In a robot joint, greased gearing and a dry motor share one housing. This part separates them and carries the front of the motor shaft. Datum: the housing's shoulder on which it seats; plus is towards the gear.

- Housing: 110 mm bore, 85 mm beyond the shoulder.
- Gear: its brim, flat outside an 86.4 mm diameter, is clamped at +4 mm by twelve M4 screws on a 102 mm circle, which pass on into the housing. Its cup has a 61.2 mm bore.
- Ball bearing 35 × 47 × 7 mm, from +3.5 to -3.5 mm. It must hold the shaft along its axis both ways.
- Shaft seal 38 × 48 × 4 mm, from +5 to +9 mm.
- Motor windings begin at -7 mm, outside a 56 mm diameter.
- Grease must not creep past the brim.
- The clamped faces pass 207 N m; the shaft turns at about 3,000 rpm.

Needed: 1,800 a year.

Bearing, seal and outer rim must share one axis, which suits turning. The plate is 6061-T6, with holes drilled afterwards.

The disc is 4 mm thick and fits the housing with 0.01 mm of play. Clamped between brim and shoulder, it passes the torque by friction: twelve screws at 5 kN and a friction of 0.15 give 12 × 5,000 × 0.15 × 0.051 = 459 N m.

The disc is thinner than the bearing, so a 53 mm boss on the motor side completes the seat, with 3 mm of wall. The seat is 0.02 mm over size for retaining compound, which holds the outer ring both ways. On the gear side, a 59 mm hub carries the seal and stands inside the gear's cup with 1.1 mm of room all round.

A groove 2 mm wide and 1.15 mm deep takes a 1.5 mm O-ring against the brim. It lies inside the screw circle, so grease that creeps between plate and brim stops short of the screw holes.

CAD program (CadQuery, mm):

```python
"""Large front plate. The housing's shoulder, the brief's datum, is at z = -32; the gear lies towards -Z."""

import cadquery as cq

LEAD = 0.4  # lead-in chamfer
SNUG = 0.01  # taken off the spigots that centre gear, bearings and encoders
RETAIN = 0.02  # play for retaining compound
CLEAR = {2: 2.4, 3: 3.4, 4: 4.5, 8: 9}
CORD, CORD_GROOVE = 1.5, (2, 1.15)  # O-ring; its groove's width and depth
SEAL_WIDTH = 4

# keyhole coupling
screw = 4

# size 25 hat-type strain wave gear
gear_d, gear_front, gear_length, gear_circle = 110, -58, 22, 102
cam_d = 61
front_shoulder, o_ring = -32, 90

# motor, shaft, brake and encoders
front_bearing, seal = (35, 47, 7), (38, 48)

gear_back = gear_front + gear_length
front_bearing_z = gear_back + 0.5
rotor_front = front_bearing_z + front_bearing[2]

# Carries the shaft seal and, in retaining compound, the front bearing
d, hub, boss, seat = gear_d - SNUG, cam_d - 2, front_bearing[1] + 6, front_bearing[1] + RETAIN
web, nose = gear_back - 1, gear_back - 1 - SEAL_WIDTH
outline = [
    (seal[1] / 2, nose),
    (hub / 2, nose),
    (hub / 2, gear_back),
    (d / 2, gear_back),
    (d / 2, front_shoulder),
    (boss / 2, front_shoulder),
    (boss / 2, rotor_front),
    (seat / 2, rotor_front),
    (seat / 2, front_bearing_z),
    (seat / 2 - 2, front_bearing_z),
    (seat / 2 - 2, gear_back),
    (seal[0] / 2 + 1, gear_back),
    (seal[0] / 2 + 1, web),
    (seal[1] / 2, web),
]
plate = cq.Workplane("XZ").polyline(outline).close().revolve(360, (0, 0, 0), (0, 1, 0))

# lead-ins of hub, boss and their bores, then of the gear's spigot
plate = plate.faces("<Z or >Z").edges("%CIRCLE").chamfer(LEAD)
plate = plate.edges(cq.selectors.RadiusNthSelector(-1)).edges(">Z").chamfer(LEAD)

# O-ring groove
width, depth = CORD_GROOVE
plate = (
    plate.copyWorkplane(cq.Workplane("XY", origin=(0, 0, gear_back)))
    .circle((o_ring + CORD + width) / 2)
    .circle((o_ring + CORD - width) / 2)
    .cutBlind(depth)
)

# gear screws
plate = (
    plate.copyWorkplane(cq.Workplane("XY", origin=(0, 0, front_shoulder)))
    .polarArray(gear_circle / 2, 15, 360, 12)
    .hole(CLEAR[screw])
)

result = plate
```
